- Lifts a folding rotor wing to level and keeps it there on the ground.
- The wing's weight takes up to 2.4 N mm at level; at least twice that is wanted, so that it doesn't droop when handled.
- The wing folds down 90° against the spring. Shut, a magnet holds it; keep the torque there below 20 N mm.
- It sits on a 1.5 mm pin in a bay 8.4 mm long, with 1.7 mm of radius round the pin's axis.
- Two seats, both facing down, lie 1.5 mm above the axis: the lid's on one side at the bay's inner end, the wing's on the other side at its outer end. Each is in a slot 1.2 mm wide, their middles 7.3 mm apart.
- One per wing, 400,000 a year. Used indoors and out.

The bay allows a coil of 3.4 mm at most and the pin needs 1.5 mm inside, so I take 0.5 mm wire on a 2.5 mm mean diameter: 3 mm outside, 2 mm inside. Winding up by 161° shrinks the bore only to about 1.9 mm.

The torque should change little over the fold, which calls for many turns. Fourteen with the wing level are 13.78 in the free spring, which is coiled 78° short. At 0.53 mm pitch they fill 7.8 mm and give 193,000 x 0.5⁴ / (64 x 2.5 x 13.78) = 5.5 N mm per radian. Over those 78°, less about 7° lost to play on the pin, that makes 6.8 N mm at level, at least 2.8 times the weight. Shut, it is 15 N mm.

With the wing level, two straight legs, 6 mm long, leave the top of the coil in opposite directions, in line, and press up on their seats. A spring coiled to that shape would be slack there and lift nothing, so it is coiled 78° short: free, its legs rise 39° each and stand at 102° to each other. The model shows it free, turned so that the lid's leg lies level. Stainless 301 wire needs no plating. The bending stress when shut is about 1,250 MPa before curvature is counted, so life over many folds has to be tested.

The model, in build123d:

```python
"""Hinge spring. Torsion spring that lifts a wing; folding winds it tighter.
Drawn free, coiled 78 degrees short; fitted, with the wing level, its legs lie in line.
The pin's axis is Z and up is +X. Origin: on that axis, at the lid's leg, which points to -Y; the wing's leg stands 78 degrees up from +Y."""

from build123d import *

SPRING_WIRE, SPRING_R, SPRING_TURNS, SPRING_PITCH = 0.5, 1.25, 14, 0.53  # turns with the wing level
SPRING_LEG, SPRING_PRELOAD = 6, 78

length = (SPRING_TURNS - SPRING_PRELOAD / 360) * SPRING_PITCH
legs = (Vector(0, -1, 0), Vector(0, 1, 0).rotate(Axis.Z, -SPRING_PRELOAD))  # the lid's and the wing's
with BuildPart() as spring:
    with BuildLine():
        coil = Helix(SPRING_PITCH, length, SPRING_R)
    with BuildSketch(Plane(coil @ 0, z_dir=coil % 0)):
        Circle(SPRING_WIRE / 2)
    sweep(is_frenet=True)
    for end, way in zip(spring.faces().filter_by(GeomType.PLANE).sort_by(Axis.Z), legs):
        extrude(end, amount=SPRING_LEG, dir=way)

result = spring.part
```
